- Base plate of a heated shaking stage that circles at 1 mm radius and 2,000 rpm. All its mass has to be balanced.
- Datum: main bearing axis, underside z = 0.
- Main bearing 608 (22 across, 7 wide), from below at the centre. It alone locates the plate and takes 55 N radially.
- Three 626 bearings (19 across, 6 wide), from below on a 48 radius at 90°, 210° and 330°. Throw errors and warming shift them by about 0.1, and they must not fight the main bearing. Each pushes up on the plate with up to 48 N when running, and 109 N when a tube's cap is pressed shut at a corner.
- Hot plate: on four 11 mm spacers at (±30, ±32.5), M4 screws from above.
- Two 7 mm pull springs at (-17.5, -32.5) and (17.5, 32.5), 35 N each downward, hooked on 3 × 14 pins with their axes at z 6.
- Moving leads need tying near (-48, 4).
- 1,500 a year.

Moving mass decides the material. In 6061 aluminium, 9 mm thick, the plate weighs about 0.22 kg; steel would add over 0.4 kg for the balance weight to cancel.

The bearing seats decide the process. All four are milled from below in one set-up, so their spacing doesn't depend on re-clamping. The main seat is 0.013 under size for a press fit, with a shoulder 2 mm thick left above it. The other three are 19.3 across, giving their bearings 0.15 of radial float. Each has a groove 20.6 across for an O-ring of 1 mm cord, which is squeezed from 1 to 0.8 and centres the bearing softly. Two M3 holes beside each seat take washers that keep the bearing in.

The springs pass through 9 mm holes. Their pins lie across these in round-bottomed grooves, so they can't roll away. Two 4 mm holes 9 apart take a cable tie. The outline narrows toward the rear bearing, where nothing else needs support.

CAD program (build123d, mm):

```python
"""Carrier."""

from math import cos, radians, sin
from build123d import *

IDLER_R = 48
IDLERS = [(IDLER_R * cos(radians(a)), IDLER_R * sin(radians(a))) for a in (90, 210, 330)]
IDLER_BEARING, MAIN_BEARING = (6, 19, 6), (8, 22, 7)  # 626 and 608: bore, outside, width
WEB = (54, 68)
CARRIER_Z, CARRIER_T = 93, 9
CARRIER_OUTLINE = [(-56, -43), (56, -43), (56, 32), (14, 63), (-14, 63), (-56, 32)]
CARRIER_TIE = (-48, 4)
LEAD_IN = 0.5
SEAT_FIT = 0.013
FLOAT = 0.15
END_PLAY = 0.05
SEAT_GROOVE = (20.6, 1.4)
RETAINER_R = 12.7
CARRIER_RETAINERS = [(x, y + r) if y < 0 else (x + r, y) for x, y in IDLERS for r in (-RETAINER_R, RETAINER_R)]
SPRINGS, SPRING_HOLE = [(-17.5, -32.5), (17.5, 32.5)], 9  # two springs hold the carrier down, so that the idlers' load never reverses
ANCHOR = (3, 14)
ANCHOR_Z = (WEB[0] + 2, CARRIER_Z + CARRIER_T - 3)
SPACERS = [(x, y) for x in (-30, 30) for y in (-32.5, 32.5)]


def ceiling(z):
    """Looks down from z; x is mirrored."""
    return Plane((0, 0, z), (-1, 0, 0), (0, 0, -1))


def anchor_groove(depth):
    """A round-bottomed groove along x, down from z = 0 to a pin's axis at depth."""
    d, length = ANCHOR
    with BuildPart() as p:
        with BuildSketch():
            SlotOverall(length + d, d)
        extrude(amount=-depth - d / 2)
        fillet(p.edges().group_by(Axis.Z)[0], d / 2 - 0.01)
    return p.part


def carrier_outline():
    with BuildSketch() as s:
        Polygon(*CARRIER_OUTLINE, align=None)
        fillet(s.vertices(), 10)
    return s.face()


MAIN_SEAT = (MAIN_BEARING[1] - SEAT_FIT, MAIN_BEARING[2], 18)  # bore, depth, hole behind it
IDLER_SEAT = (IDLER_BEARING[1] + 2 * FLOAT, IDLER_BEARING[2] + END_PLAY, 14)
TIE_HOLES = [(CARRIER_TIE[0], CARRIER_TIE[1] + y) for y in (-4.5, 4.5)]

with BuildPart() as p:
    extrude(carrier_outline(), CARRIER_T)
    for places, (d, depth, through) in (([(0, 0)], MAIN_SEAT), (IDLERS, IDLER_SEAT)):
        with Locations(ceiling(0)), Locations(places):
            Hole(through / 2)
            CounterSinkHole(d / 2, d / 2 + LEAD_IN, depth, 90)
    with Locations([(x, y, IDLER_BEARING[2] / 2) for x, y in IDLERS]):
        Cylinder(SEAT_GROOVE[0] / 2, SEAT_GROOVE[1], mode=Mode.SUBTRACT)
    with Locations(SPACERS + TIE_HOLES):
        Hole(2)
    with Locations(CARRIER_RETAINERS):
        Hole(1.5)
    with Locations([Location((x, y, CARRIER_T), 90) for x, y in SPRINGS]):
        Hole(SPRING_HOLE / 2)
        add(anchor_groove(CARRIER_Z + CARRIER_T - ANCHOR_Z[1]), mode=Mode.SUBTRACT)

result = p.part
```
